Each forearm of a toy robot ends in a wide cuff that carries its hand, 120,000 a year, and the same cuff must take either a fist or a gun muzzle. At the rear it meets a round plate 46 mm across with two screws 14 mm to either side of the centre, in bosses 8.2 mm across that reach 2.6 mm into the cuff; at the front, 21.7 mm ahead, a hand plugs in 5.2 mm off the line through the screws, by a tenon 3 mm thick and about 17.7 mm long or by two 2.9 mm pegs 14 mm apart, either of them parallel to that line, and a hand guard plugs in by two 3 mm square tenons 8.5 mm off the line on the other side, 20 mm apart along it. Children pull and knock the hands, and a blue ring inside should show through openings round the side.

One slot can serve both hands. At 3.1 mm wide and 17.9 mm long it takes the fist's tenon, and the muzzle's two pegs fit near its ends. Both arms then use the same cuff from one mould.

It is a cup of 2 mm ABS, 46 mm across, closed at the front so that the hand and guard have a flat face to be cemented to. Two square holes take the guard's tenons.

Eight windows, 10 mm wide at the rear, show the blue ring. They run out through the rear edge and narrow toward the front, so they form in a straight draw without side cores. The rear plate closes their open ends.

Two bosses inside the cup take the screws from the rear, so the hand side shows none. The cuff is injection moulded and painted silver. The front face is masked where hand and guard sit, since cement must bite on bare ABS and not on paint. Fist and muzzle cover different areas, so each has its own mask, and the cuffs are kept apart by hand once they are painted.

CAD program (FreeCAD, mm):

```python
"""Cuff. The origin lies on its axis at the elbow, and the forearm points along -y: the rear edge is at y = -19.8, the front face at y = -41.5.

The screws point along y, and the line through the two runs along z; the hand is offset toward -x, the guard toward +x.
"""

import math
import FreeCAD as App
import Part
from FreeCAD import Vector

WALL = 2
PIN_DRAFT = 0.6  # degrees
PEG_HOLE = 3.1
PILOT_D = 2.08
PILOT_DRAFT = 0.55
BOSS_D = 5.2
CUFF_Y, CUFF_D, CUFF_WINDOWS, CUFF_WINDOW = (17.4, 19.8, 41.5), 46, 8, (10, 15.5)  # along the forearm: back, seam, front
CUFF_SCREW_Z, CUFF_BOSS_Y, HAND_X, GUARD_X, HAND_PEG_Z, GUARD_PEG_Z = 14, 22.4, -5.2, 9.5, 7, 10
FINGERS = 4
FINGER_W = 4.6


def lean(depth, degrees):
    """How far a drafted wall leans over that depth."""
    return abs(depth) * math.tan(math.radians(degrees))


def oblong(x0, x1, z0, z1, y0, y1):
    return Part.makeBox(x1 - x0, y1 - y0, z1 - z0, Vector(x0, y0, z0))


def post(at, d, root, tip, draft=PIN_DRAFT):
    """A boss or core pin along y that is d across at its tip and grows toward its root; at is (x, z)."""
    x, z = at
    return Part.makeCone(d / 2 + lean(tip - root, draft), d / 2, abs(tip - root),
                         Vector(x, root, z), Vector(0, math.copysign(1, tip - root), 0))


def pilot_hole(at, mouth, end):
    """A tapered hole for a tapping screw."""
    return post(at, PILOT_D - 2 * lean(end - mouth, PILOT_DRAFT), mouth, end, PILOT_DRAFT)


def pilot(at, tip, wall, floor=1.4):
    """Boss and pilot hole for a screw's thread, from the outer face at wall to the boss's tip."""
    s = math.copysign(1, wall - tip)
    return post(at, BOSS_D, wall - s, tip), pilot_hole(at, tip, tip + s * min(abs(wall - tip) - floor, 8 * PILOT_D))


def cuff_windows():
    wide, long = CUFF_WINDOW
    rear, end = 1 - CUFF_Y[1], -CUFF_Y[1] - long
    outline = Part.makePolygon([
        Vector(-wide / 2, rear, 15),
        Vector(-wide / 2 + 0.5, end, 15),
        Vector(wide / 2 - 0.5, end, 15),
        Vector(wide / 2, rear, 15),
        Vector(-wide / 2, rear, 15),
    ])
    window = Part.Face(outline).extrude(Vector(0, 0, 15))
    return [window.rotated(Vector(0, 0, 0), Vector(0, 1, 0), 360 * k / CUFF_WINDOWS) for k in range(CUFF_WINDOWS)]


def cuff_cup(inset=0.0):
    _, seam, front = CUFF_Y
    r = CUFF_D / 2 - inset
    bottom, bend = inset - front, 3.5 - front + 0.4 * inset
    along = Vector(0, 1, 0)
    nose = Part.makeCone(r - 3.6 + 0.6 * inset, r - 0.35, bend - bottom, Vector(0, bottom, 0), along)
    wall = Part.makeCone(r - 0.35, r, -seam - bend, Vector(0, bend, 0), along)
    return nose.fuse(wall).removeSplitter()


def make_cuff():
    front = CUFF_Y[2]
    cuff = cuff_cup().cut(cuff_cup(WALL))
    for window in cuff_windows():
        cuff = cuff.cut(window)
    cuff = cuff.cut(oblong(HAND_X - PEG_HOLE / 2, HAND_X + PEG_HOLE / 2,
                           -FINGERS * FINGER_W / 2 - 0.1, HAND_PEG_Z + 1.6, -front, 3 - front))
    for k in (1, -1):
        boss, hole = pilot((0, k * CUFF_SCREW_Z), -CUFF_BOSS_Y, -front)
        cuff = cuff.fuse(boss).removeSplitter()
        cuff = cuff.cut(hole).cut(guard_tenon(k, -front, 3 - front, 0.05))
    return cuff.removeSplitter()


def guard_tenon(k, y0, y1, gap):
    return oblong(GUARD_X - 2.5 - gap, GUARD_X + 0.5 + gap,
                  k * GUARD_PEG_Z - 1.5 - gap, k * GUARD_PEG_Z + 1.5 + gap, y0, y1)


result = make_cuff()
Part.show(result)
```
